For a brooch we need 300 pins a year that pierce cloth from blouse to coat and act as their own spring in the catch. One end is held in a nickel silver head with a 0.88 mm bore 3.5 mm long; from the mouth of that bore the catch begins at 17.4 mm and ends at 19.5 mm, its slot is 1.1 mm wide, and the brooch's edge, which the point may not pass, is at 20.5 mm. To get round the catch the pin is bent aside by up to 1.26 mm at the catch's near face, thousands of times, and when shut it should press there with 0.5 to 2 N.

The bend decides the material. For 0.9 mm wire free over 17.4 mm, stress is 1.5 x E x d x bend / length²: about 1,090 MPa in steel at 1.26 mm. Hard stainless spring wire springs back from about 1,350 MPa, so it returns.

At 0.9 mm the wire has 0.2 mm of play in the slot and is 0.02 mm larger than the bore, so it is pressed in 3.1 mm deep. A 0.1 mm chamfer starts it. Its stiffness at the catch is 3.6 N/mm, so 0.3 to 0.45 mm of spring gives 1.1 to 1.6 N. The wire gets a slight upward curve for this and lies straight when shut.

It reaches 20.2 mm from the head, through the catch and 0.3 mm short of the brooch's edge. The last 2.5 mm taper to a 0.1 mm tip. The taper begins just inside the catch, so the full diameter bears on its near face.

CAD program (CadQuery, mm):

```python
"""Pin."""

import cadquery as cq

PIN_D = 0.9
PIN_L = 20.2
PIN_POINT = 2.5
PIN_TIP = 0.1
PIN_CHAMFER = 0.1
SOCKET_L = 3.1

pin = (
    cq.Workplane("XZ")
    .polyline([
        (0, -SOCKET_L),
        (PIN_D / 2, -SOCKET_L),
        (PIN_D / 2, PIN_L - PIN_POINT),
        (PIN_TIP / 2, PIN_L),
        (0, PIN_L),
    ])
    .close()
    .revolve(360, (0, 0, 0), (0, 1, 0))
    .faces("<Z")
    .edges()
    .chamfer(PIN_CHAMFER)
)

result = pin
```
